Compressed air enters a machine through the side of its hollow steel column. This part gives the inlet fitting something to screw into.

1. The column is a mild steel tube, 203.2 mm outside with a 6.35 mm wall. It has a 25 mm hole, square to its axis.
2. The fitting has a G1/2 thread 12 mm long, and continues inside the column as a 12 mm hose connection, so the way must be open right through.
3. Air is at 7 bar, but stays inside the fitting. The part carries the fitting and the tugs of the supply hose.
4. It stays on the column for good and is painted with it.
5. We need 60 a year.

The column's wall alone would give a G1/2 thread only three and a half turns, so the thread needs its own body. I turn it from S235 bar, which welds to the column without trouble.

The body is 31.75 mm across and stands 10 mm out from the tube. That leaves 5.4 mm of steel round the thread. A 24.8 mm spigot, 4 mm long, sits in the 25 mm hole and holds the boss in place while it is welded. It stops short of the wall's inner face.

The thread runs through body and spigot, 14 mm in all, so the fitting's 12 mm are fully engaged. The seat is left flat: on the round column its rim stands off by 1.75 mm at most, 0.5 mm of it the rim's own chamfer, which the weld bridges. That saves a shaped cut.

The model, in build123d:

```python
"""Inlet boss."""

from build123d import *

EDGE = 0.8  # chamfer that stepped() cuts unless told otherwise; this boss has 0.5
G18, G14, G12 = 9.73, 13.16, 20.96  # ISO 228 pipe threads G1/8, G1/4, G1/2
PITCH = {4: 0.7, 5: 0.8, 6: 1, 8: 1.25, 10: 1.5, 12: 1.75, 16: 2, G18: 0.907, G14: 1.337, G12: 1.814}
CORE = {4: 3.3, 5: 4.2, 6: 5, 8: 6.8, 10: 8.5, 12: 10.2, 16: 14, G18: 8.8, G14: 11.8, G12: 19}
INLET_HOLE = 25
INLET_BOSS_D = 31.75
INLET_BOSS_L = 10
SPIGOT_L = 4
DOWN = (Align.CENTER, Align.CENTER, Align.MAX)
CUT = Mode.SUBTRACT


def tapped(places, d, depth, through=False):
    """Threads into the faces at these places, along -z; a blind one is drilled three pitches deeper."""
    with Locations(*places):
        Cylinder(d / 2, depth, align=DOWN, mode=CUT)
        if not through:
            Cylinder(CORE[d] / 2, depth + 3 * PITCH[d], align=DOWN, mode=CUT)


def stepped(start, outside, inside=0, edge=EDGE):
    """Half section of a turned piece from z = start: steps as (diameter, up to z), outer corners chamfered."""
    inside = inside if isinstance(inside, list) else [(inside, outside[-1][1])]
    walls = [[(d / 2, z) for (d, end), begin in zip(steps, [start] + [z for _, z in steps]) for z in (begin, end)] for steps in (outside, inside)]
    ring, points = [Vector(p) for p in walls[0] + walls[1][::-1]], []
    for a, b, c in zip(ring[-1:] + ring, ring, ring[1:] + ring[:1]):
        size = min(edge, (a - b).length / 3, (c - b).length / 3)
        sharp = b.X == 0 or not edge or (b - a).cross(c - b).Z < 0
        points += [b] if sharp else [b + (a - b).normalized() * size, b + (c - b).normalized() * size]
    with BuildSketch(Plane.XZ) as section:
        Polygon(*[(p.X, p.Y) for p in points], align=None)
    return section.sketch


with BuildPart() as boss:
    revolve(stepped(-SPIGOT_L, [(INLET_HOLE - 0.2, 0), (INLET_BOSS_D, INLET_BOSS_L)], edge=0.5), Axis.Z)
    tapped([Pos(0, 0, INLET_BOSS_L)], G12, INLET_BOSS_L + SPIGOT_L, through=True)

result = boss.part
```
